- One of the long members of a floor track for a heavy robot. Two run side by side, and two more continue them end to end.
- Length: 5,250 mm.
- Heights from the floor: the feet end at 63 mm, and the pad under the guide rail begins at 263 mm.
- Distances from the track's middle: cross members end at 295 mm, side guards lie at 495 mm, and the rail's middle is at 417.5 mm.
- Feet stand 940 mm apart; the first is 275 mm from one end. Their levelling bolts stand outside the beam, 545 mm from the track's middle.
- Three guards, each 1,750 mm long, cover the outer side. Each has 7 mm holes at its middle and 700 mm either way, 234 mm above the floor.
- A guide block presses down with up to 18 kN anywhere. Sag between feet: under 0.1 mm.
- Indoors, with oil mist. 400 a year.

The neighbours leave a space 200 mm high and 200 mm wide, so a standard 200 mm square tube fits without any machining of its sides. The rail stands 22.5 mm off the tube's middle and the feet's bolts 150 mm, both outward. Load and support so twist the tube with a lever of 127.5 mm, until the cross members take it up. A closed section resists that far better than an I-beam or a channel.

Sag leaves room to spare. With an 8 mm wall, 18 kN midway between feet gives 18,000 × 940³ / (48 × 210,000 × 35.7 × 10⁶) = 0.04 mm in bending. Shear in the two upright walls adds 18,000 × 940 / (4 × 81,000 × 3,200) = 0.02 mm, which makes 0.06 mm.

As a beam, the tube bears only about 12 MPa. Its top wall bears more, because the rail bends it between the tube's sides. Rail and pad spread the 18 kN over some 300 mm, or 60 N/mm. On a wall 192 mm wide, held at both sides, that gives 60 × 192 / 8 = 1,440 N mm per millimetre of length, and 6 × 1,440 / 8² = 135 MPa. S355 bears that 2.6 times over, but a thinner wall would soon use up the margin. The wall also gives by roughly 0.1 mm under the block. It does so over the feet as well, so this adds nothing to the sag between them.

The tube is sawn to 5,250 mm, drilled, and painted after welding. Nine M6 threads go straight through the outer wall, 71 mm above the tube's middle, in three groups of three. The 8 mm wall holds more than a full screw diameter of thread, so the guards need no nuts inside a closed tube.

The model, in OpenSCAD:

```openscad
// Beam. The origin is the tube's middle, 163 mm above the floor and 395 mm from the track's middle; X points outward to the guards, Y along the track and Z up.

$fn = 96;
eps = 0.01;

SECTION = 5040;  // machined length of each of the bed's two welded halves
OVERHANG = 210;  // the beams run on so far at the outer ends, and carry the end stops
BEAM_LONG = SECTION + OVERHANG;
GUARD_LONG = floor(BEAM_LONG / 3);
BEAM = 200;  // EN 10219
BEAM_WALL = 8;
BEAM_R = 20;
BEAM_Z = 63;
GUARD_SCREW_Z = 234;
GUARD_SCREWS = [-700, 0, 700];
GUARD_SCREW_D = 6;  // M6, tapped through the wall
BEAM_HOLES = [for (k = [-1, 0, 1], y = GUARD_SCREWS)
    [BEAM / 2, k * GUARD_LONG + y, GUARD_SCREW_Z - BEAM_Z - BEAM / 2]];


module rounded_square(size, r) {
    offset(r) square(size - 2 * r, center = true);
}

// Square tube along Y, centred on the origin.
module square_tube(size, wall, r, long) {
    rotate([90, 0, 0])
        difference() {
            linear_extrude(long, center = true)
                rounded_square(size, r);
            linear_extrude(long + 2 * eps, center = true)
                rounded_square(size - 2 * wall, r - wall);
        }
}

difference() {
    square_tube(BEAM, BEAM_WALL, BEAM_R, BEAM_LONG);
    for (p = BEAM_HOLES)
        translate(p)
            rotate([0, -90, 0])
                translate([0, 0, -eps])
                    cylinder(d = GUARD_SCREW_D, h = BEAM_WALL + 2 * eps);
}
```
